Two iron braces under a traditional table each have an ornament halfway up, which also joins the brace's two arms.

What it meets:
- two round steel rods, 10 mm in diameter, on one axis, with their ends 140 mm apart;
- the rods are weldable steel and the finished brace is blackened as one piece.

What it must do:
- hold the rods in line while they are being joined;
- carry 190 N along the axis, push or pull, together with 7 N·m of bending where the lower rod enters;
- swell clearly from the rods, so that it reads as a forged knob from across the room;
- have no sharp edge that could catch a knee.

Number needed: 200 a year.

This is a round piece that must be welded, so it is turned from S355 bar. A 40 mm ball, four times the rod's diameter, gives the ornament its weight. From it a cone runs out on each side, 20 mm thick at the ball and 14 mm at the tip, for an overall length of 160 mm.

Each tip has a socket 10.1 mm wide and 10 mm deep. The rods push in to the bottom and are held in line for welding. The wall at the mouth is 2 mm, enough to weld to. As a tube of 14 over 10.1 mm it has a section modulus of 196 mm³, so 7 N·m gives 36 MPa, half of what the rod itself sees.

The shape is the same from both ends. Each half is turned up to the middle of the ball, together with its socket.

The model, in OpenSCAD:

```openscad
// Knop.

$fn = 96;

KNOP_D = 40;
KNOP_L = 160;
KNOP_NECK = 20;
KNOP_TIP = 14;
SOCKET_L = 10;
SOCKET_D = 10.1;
KNOP_WAIST = sqrt(pow(KNOP_D, 2) - pow(KNOP_NECK, 2)) / 2;

eps = 0.01;

// Half section: radius along x, length along y
module profile() {
    waist_angle = asin(KNOP_WAIST / (KNOP_D / 2));
    steps = 32;
    ball = [for (i = [0 : steps])
        let (a = waist_angle * (2 * i / steps - 1))
        KNOP_D / 2 * [cos(a), sin(a)]];

    polygon(concat(
        [[0, -KNOP_L / 2], [KNOP_TIP / 2, -KNOP_L / 2]],
        ball,
        [[KNOP_TIP / 2, KNOP_L / 2], [0, KNOP_L / 2]]
    ));
}

module socket() {
    translate([0, 0, KNOP_L / 2 - SOCKET_L])
        cylinder(d = SOCKET_D, h = SOCKET_L + eps);
}

module knop() {
    rotate([0, 90, 0])
        difference() {
            rotate_extrude() profile();

            for (end = [0, 1])
                mirror([0, 0, end]) socket();
        }
}

knop();
```
